Needed: 1,000 a year of the piece that joins a prosthetic foot's leaf spring to the leg. Datum: the centre of the dome's base, z up, on the leg's axis.

- **Leg receiver:** seats on a dome of 27 mm radius, 41.5 mm across and 6.5 mm high, and tilts 7°.
- **Pyramid:** has a 14.02 ±0.01 mm square shank, 14 mm long, which enters from the crown. An M8 x 12 button-head screw pulls it down from below.
- **Leaf:** its top lies 16.8 mm below the datum, falling 17° toward the toes. It is 51 mm wide and ends 54 mm behind the axis.
- **Leaf holes, up the slope from the axis:** M8 at 30 mm, reaching 9.2 mm in; M6 at 18 mm, ±9 mm sideways, reaching 7.2 mm in; 4 mm dowels at 34 mm, ±17 mm sideways.
- **Load:** the leaf bends up against the front with 178 N·m each step and 246 N·m once; twist 50 N·m.
- Sweat and salt water; low mass.

The leaf levers on the front of the base, so an edge there would cut it. The base is flat to 18.5 mm down the slope from the axis, then rolls up at 50 mm radius.

I mill it from 7075-T6 plate in three set-ups: the top, the sloping base, and the counterbore from below, which follows the leg's axis. The plate must lie level, so that the press fits stretch it in the plane of its grain: stretched across its thickness, 7075-T6 cracks in sweat and salt water. Pockets leave 2 mm side walls and a 4.3 mm floor, which the roll-up thins to 2.3 mm where the 3 mm rounding of the nose begins. Their corners are rounded to 3 mm, and the floor edges to 2.4 mm, for the cutters.

The M6 threads end blind under the dome. The M8 has no dome above it, so a tapering rib behind the dome gives it 8.4 mm of thread. The dowels press 3 mm into 3.98 mm holes.

The socket is 14.00 ±0.01 mm square and 14 mm deep, and is gauged and paired with its shank for a press of 0.02 ±0.01 mm. Below it, 3.5 mm of floor takes the screw's pull, and a 14.5 mm counterbore hides the head above the leaf. Black anodising protects the surface. The rear pocket does not drain when the foot stands level.

The part in CadQuery (millimetres):

```python
"""Adapter. Pocketed wedge with the dome. Its origin is the middle of the dome's base, on the deck."""

import cadquery as cq
from math import cos, radians, sin, sqrt, tan

SLOPE = 17  # of the spring's rear and the adapter's base
SEAT_Z = 33.2  # above the ground under the foot: where the pyramid's axis meets the top of the spring
DECK_Z = 50  # above the ground too: the adapter's level top, which is z = 0 in this program
ADAPTER_W = 50
TAIL_Y = 25  # centre of the round end
WALL = 2
FLOOR_T = 4.3
NOSE_AT = -34.8  # down the slope from the axis
NOSE_TOP_R = 4
NOSE_TIP_R = 3
ROLL_AT = -18.5  # where the base leaves the spring
ROLL_R = 50  # rounds the edge that the spring bends over
KNEE_Y = -10.7  # where the side walls start to fall
KNEE_R = 3
WALL_FALL = 28  # degrees
BOSS_D = 41.5
DOME_R = 27  # seat of a standard four-screw pyramid receiver
DOME_EDGE_R = 1  # blends it into the boss
CROWN_H = 6.5
RIB_Y = 33.6  # rear end of the rib that takes the clamp screws
RIB_ANGLE = 28  # of each flank to the foot's axis
RIB_LAND = 0.6  # of deck between the dome and each flank
RIB_R = 6.5
POCKET_R = 3
FLOOR_R = 2.4
RIM_R = 0.5
SOCKET_W = 14  # square, so that it clocks the pyramid and takes the leg's twist
SOCKET_R = 2.05
SOCKET_DEPTH = 14  # the shank seats on its floor
LEAD_IN = 0.3
M6, M8 = 6, 8
TAP_DRILL = {M6: 5, M8: 6.8}
CLEAR_D = {M6: 6.4, M8: 8.4}
REAR_SCREW_AT = 30  # M8, up the slope from the axis
SIDE_SCREW_X, SIDE_SCREW_AT = 9, 18  # two M6 end blind under the dome, as far behind the roll-up as it covers them
SIDE_THREAD, SIDE_DRILL = 8.9, 10.5
SOCKET_FLOOR = 3.5  # between the shank and the head of the pyramid screw
COUNTERBORE_D = 14.5
DOWEL_X, DOWEL_AT = 17, 34  # behind the screws, where the leaf is neither bent nor sheared
DOWEL_TIGHT_D = 3.98
DOWEL_DRILL_D = 3.8
DOWEL_DEPTH, DOWEL_DRILL = 3, 3.5  # flat-bottomed, under the floor of the rear pocket
BASE = cq.Plane(
    origin=(0, 0, SEAT_Z - DECK_Z),
    xDir=(1, 0, 0),
    normal=(0, -sin(radians(SLOPE)), cos(radians(SLOPE))),
)  # the seat, from the adapter's origin
REAR_SCREW = (0, REAR_SCREW_AT)
SIDE_SCREWS = [(hand * SIDE_SCREW_X, SIDE_SCREW_AT) for hand in (-1, 1)]
DOWELS = [(hand * DOWEL_X, DOWEL_AT) for hand in (-1, 1)]
HEAD_SEAT = SOCKET_DEPTH + SOCKET_FLOOR  # of the pyramid screw, below the crown
DOME_Z = -sqrt(DOME_R**2 - (BOSS_D / 2) ** 2)  # its centre, from the deck
CROWN_R = sqrt(DOME_R**2 - (CROWN_H - DOME_Z) ** 2)
FAR = 250  # beyond every piece


def on_slope(along, above=0):
    """y and z of a point that lies so far up the slope of the base, and so far above it."""
    point = BASE.toWorldCoords((0, along, above))
    return point.y, point.z


def slope_z(y):
    """Height of the sloping base at y."""
    return BASE.origin.z - y * BASE.zDir.y / BASE.zDir.z


def drill_point(d):
    return d / 2 / tan(radians(59))


def adapter_side():
    """The adapter from the side, in y and z from the deck: flat base, roll-up, nose and falling wall."""
    run = ROLL_AT - NOSE_AT
    tip = on_slope(NOSE_AT, ROLL_R - sqrt(ROLL_R**2 - run**2))
    fall, lean = tan(radians(WALL_FALL)), tan(radians(SLOPE))
    brow_z = (tip[0] + tip[1] * lean - KNEE_Y) / (lean + 1 / fall)
    brow = (KNEE_Y + brow_z / fall, brow_z)
    rear = TAIL_Y + ADAPTER_W / 2 + WALL
    side = (
        cq.Workplane("YZ", origin=(-ADAPTER_W, 0, 0))
        .polyline([tip, brow, (KNEE_Y, 0), (rear, 0), (rear, slope_z(rear)), on_slope(ROLL_AT)])
        .radiusArc(tip, ROLL_R)
        .close()
        .extrude(2 * ADAPTER_W)
    )
    for corner, radius in ((tip, NOSE_TIP_R), (brow, NOSE_TOP_R), ((KNEE_Y, 0), KNEE_R)):
        side = side.edges(cq.selectors.NearestToPointSelector((0, *corner))).fillet(radius)
    return side


def adapter_plan(inset=0):
    """The adapter from above, running on past its nose."""
    x, front = ADAPTER_W / 2 - inset, TAIL_Y - 2 * ADAPTER_W
    return (
        cq.Workplane("XY", origin=(0, 0, -DECK_Z))
        .moveTo(-x, front)
        .lineTo(x, front)
        .lineTo(x, TAIL_Y)
        .threePointArc((0, TAIL_Y + x), (-x, TAIL_Y))
        .close()
        .extrude(2 * DECK_Z)
    )


def front_pocket_plan(inset=0):
    """Open toward the toes, between the side walls and round the boss."""
    x, front = ADAPTER_W / 2 - WALL - inset, inset - 2 * ADAPTER_W
    boss_r, reach = BOSS_D / 2 + inset, BOSS_D / 2 + POCKET_R
    corner_x = ADAPTER_W / 2 - WALL - POCKET_R
    corner_y = -sqrt(reach**2 - corner_x**2)
    boss_x, boss_y = corner_x * boss_r / reach, corner_y * boss_r / reach
    return (
        cq.Workplane("XY", origin=(0, 0, -DECK_Z))
        .moveTo(x, front)
        .lineTo(x, corner_y)
        .tangentArcPoint((boss_x, boss_y), relative=False)
        .threePointArc((0, -boss_r), (-boss_x, boss_y))
        .tangentArcPoint((-x, corner_y), relative=False)
        .lineTo(-x, front)
        .close()
        .extrude(2 * DECK_Z)
    )


def rear_pocket_plan(inset=0):
    """Inside the round tail, on both sides of the tapering rib."""
    angle, rib_end = radians(RIB_ANGLE), RIB_Y + inset

    def rib_x(y):
        return (BOSS_D / 2 + RIB_LAND + inset - y * sin(angle)) / cos(angle)

    rib = (
        cq.Workplane("XY", origin=(0, 0, -DECK_Z))
        .polyline([(rib_x(-FAR), -FAR), (rib_x(rib_end), rib_end), (-rib_x(rib_end), rib_end), (-rib_x(-FAR), -FAR)])
        .close()
        .extrude(2 * DECK_Z)
        .edges("|Z")
        .edges(">Y")
        .fillet(RIB_R + inset)
    )
    return adapter_plan(WALL + inset).cut(rib).edges("|Z").edges("<Y").fillet(POCKET_R - inset)


def pocket(plan):
    """The room of a pocket: upright walls, and a filleted floor parallel to the base."""
    above_floor = (
        cq.Workplane(BASE)
        .workplane(offset=FLOOR_T + FLOOR_R)
        .box(FAR, FAR, FAR, centered=(True, True, False))
    )
    core = plan(FLOOR_R).intersect(above_floor).solids()
    return core.shell(FLOOR_R).union(core)  # the core, grown by the radius of the floor's fillet


def blind_hole(d, depth, drill_d, drilled, lead_in=0, flat=False):
    """The room of a hole that is drilled up along z, then tapped or reamed."""
    point = 0 if flat else drill_point(drill_d)
    mouth = [(d / 2 + lead_in, 0), (d / 2, lead_in)] if lead_in else [(d / 2, 0)]
    return (
        cq.Workplane("XZ")
        .polyline([(0, 0), *mouth, (d / 2, depth), (drill_d / 2, depth), (drill_d / 2, drilled), (0, drilled + point)])
        .close()
        .revolve(360, (0, 0, 0), (0, 1, 0))
    )


def on_base(room, points):
    """Copies of a hole's room that rise from points on the base."""
    return cq.Workplane(BASE).pushPoints(points).eachpoint(lambda loc: room.val().moved(loc), True)


pockets = pocket(front_pocket_plan).union(pocket(rear_pocket_plan))
side_thread = blind_hole(M6, SIDE_THREAD, TAP_DRILL[M6], SIDE_DRILL)
dowel_hole = blind_hole(DOWEL_TIGHT_D, DOWEL_DEPTH, DOWEL_DRILL_D, DOWEL_DRILL, LEAD_IN, flat=True)

wedge = (
    adapter_side()
    .intersect(adapter_plan())
    .faces("<X or >X or >Y")
    .edges()
    .filter(
        lambda edge: edge.Center().z > -RIM_R
        or (edge.Center().y < KNEE_Y and BASE.toLocalCoords(edge.Center()).z > 2 * FLOOR_T)
    )
    .fillet(RIM_R)
)
skin = wedge.shells().val()


def on_rim(edge):
    """Whether an edge is where a pocket breaks through the skin of the wedge."""
    middle = cq.Vertex.makeVertex(*edge.positionAt(0.5).toTuple())
    return middle.distance(skin) < 1e-3 and middle.distance(pockets.val()) < 1e-3


adapter = wedge.cut(pockets).edges().filter(on_rim).fillet(RIM_R)

boss = (  # with the dome
    cq.Workplane("XZ")
    .polyline([(CROWN_R, CROWN_H), (0, CROWN_H), (0, -CROWN_H), (BOSS_D / 2, -CROWN_H), (BOSS_D / 2, 0)])
    .radiusArc((CROWN_R, CROWN_H), -DOME_R)
    .close()
    .revolve(360, (0, 0, 0), (0, 1, 0))
    .edges(cq.selectors.NearestToPointSelector((0, 0, 0)))
    .fillet(DOME_EDGE_R)
)
socket = (
    cq.Workplane("XY", origin=(0, 0, CROWN_H))
    .rect(SOCKET_W, SOCKET_W)
    .extrude(-SOCKET_DEPTH)
    .edges("|Z")
    .fillet(SOCKET_R)
)
adapter = (
    adapter.union(boss)
    .cut(socket)
    .faces(">Z")
    .edges()
    .filter(lambda edge: edge.Length() < SOCKET_W)
    .chamfer(LEAD_IN)
)

pyramid_screw = cq.Workplane("XY", origin=(0, 0, CROWN_H)).circle(CLEAR_D[M8] / 2).extrude(-DECK_Z)
counterbore = cq.Workplane("XY", origin=(0, 0, CROWN_H - HEAD_SEAT)).circle(COUNTERBORE_D / 2).extrude(-DECK_Z)
rear_thread = cq.Workplane(BASE).workplane(offset=-DECK_Z).moveTo(*REAR_SCREW).circle(M8 / 2).extrude(2 * DECK_Z)
adapter = (
    adapter.cut(pyramid_screw)
    .cut(counterbore)
    .cut(rear_thread)
    .cut(on_base(side_thread, SIDE_SCREWS))
    .cut(on_base(dowel_hole, DOWELS))
)

result = adapter
```
